A servo motor stands upright below the deck of a motion platform. Its angle is read by a second encoder above the deck, so the shaft must be extended. Heights count from the end of the motor shaft.
- Shaft: 32 mm across, with an M12 thread 24 mm deep in its end.
- A belt sprocket on the shaft ends flush with it. Its hub is 50 mm across and must be kept from creeping off.
- The deck lies from 44 to 52 mm, with a 34 mm hole.
- A magnetic encoder ring, bore 12 mm and 16 mm high, sits from 53 mm upward and is held by a set screw.
- Speed is up to 830 rpm, with constant reversals. No drive torque passes.
- Sixty a year.

One turned piece extends the shaft and retains the sprocket. A collar 40 mm across and 4 mm thick overlaps the sprocket's hub by 4 mm all round its 32 mm bore. Below it an M12 thread, 15 mm long, screws into the motor. A 9 mm neck between thread and collar lets the collar seat fully.

Above, a 16 mm stem passes the deck with 9 mm of air all round. At 53 mm it steps down to 11.98 mm. The encoder ring slides on and rests on this shoulder, so its height needs no setting. The last diameter is 18 mm long, 2 mm more than the ring.

A 6.5 mm cross hole, 20 mm up, takes a tommy bar for tightening, as a round stem offers no grip. The thread goes in with thread locker, since the constant reversals could work it loose, and with it the sprocket and the encoder's angle.

The material is stainless steel 303: it turns easily, and is hardly magnetic, so it disturbs the encoder's field little.

CAD program (FreeCAD, mm):

```python
"""Encoder stub."""

import FreeCAD as App
import Part
from FreeCAD import Vector

MOTOR_SHAFT_L = 58
LEAD_IN = 0.6
FOOT = (160, 190, 20)
BEAM = 110
BEAM_TOP = FOOT[2] + BEAM
SADDLE_FLANGE = 12
SADDLE_TOP = BEAM_TOP + 2 + SADDLE_FLANGE
TABLE = (330, 190, 15)
TABLE_TOP = SADDLE_TOP + TABLE[2]
TABLE_RECESS = 2
RING = dict(bore=80, outside=165, width=22, pitch=124, inner=97, outer=148, holes=10, sink=5.4, turn=18)  # crossed rollers
RING_Z = TABLE_TOP - TABLE_RECESS
SWIVEL_Z = RING_Z + RING["width"]
SWIVEL_T = 27
RADIAL = dict(w=34, h=29, waist=25, top=48, gap=7.5, body=66, length=112, along=62, across=82, flange=100, lip=18)  # size 35 flanged
BOTTOM_Z = SWIVEL_Z + SWIVEL_T + RADIAL["top"]
BOTTOM_T = 6
FLOOR_Z = BOTTOM_Z + BOTTOM_T
WALL_H = 342
DECK_Z = FLOOR_Z + WALL_H
DECK_T = 8
DECK_TOP = DECK_Z + DECK_T
MOUNT_Z = 500
X = Vector(1, 0, 0)
Z = Vector(0, 0, 1)


def turned(profile):
    """A piece of revolution about z, from its half section (radius, z)."""
    points = [Vector(r, 0, z) for r, z in profile]
    face = Part.Face(Part.makePolygon(points + points[:1]))
    return face.revolve(Vector(0, 0, 0), Z, 360)


def stepped(*steps, start=0, edge=LEAD_IN):
    """Half section of a solid shaft from (diameter, length) steps, with a lead-in at both ends."""
    points, z = [], start
    for diameter, length in steps:
        points += [(diameter / 2, z), (diameter / 2, z + length)]
        z += length
    (r0, z0), (r1, z1) = points[0], points[-1]
    return [(0, z0), (r0 - edge, z0), (r0, z0 + edge), *points[1:-1], (r1, z1 - edge), (r1 - edge, z1), (0, z1)]


STUB_Z, STUB_RELIEF = MOUNT_Z + MOTOR_SHAFT_L, (9, 4)
STUB = stepped((12, 15), STUB_RELIEF, (40, 4), (16, DECK_TOP + 1 - STUB_Z - 4), (11.98, 18), start=-19, edge=1)  # screwed into the motor shaft; its collar keeps the sprocket

stub = turned(STUB)
stub = stub.cut(Part.makeCylinder(6.5 / 2, 20, Vector(10, 0, 20), -X))  # for a tommy bar

result = stub
Part.show(result)
```
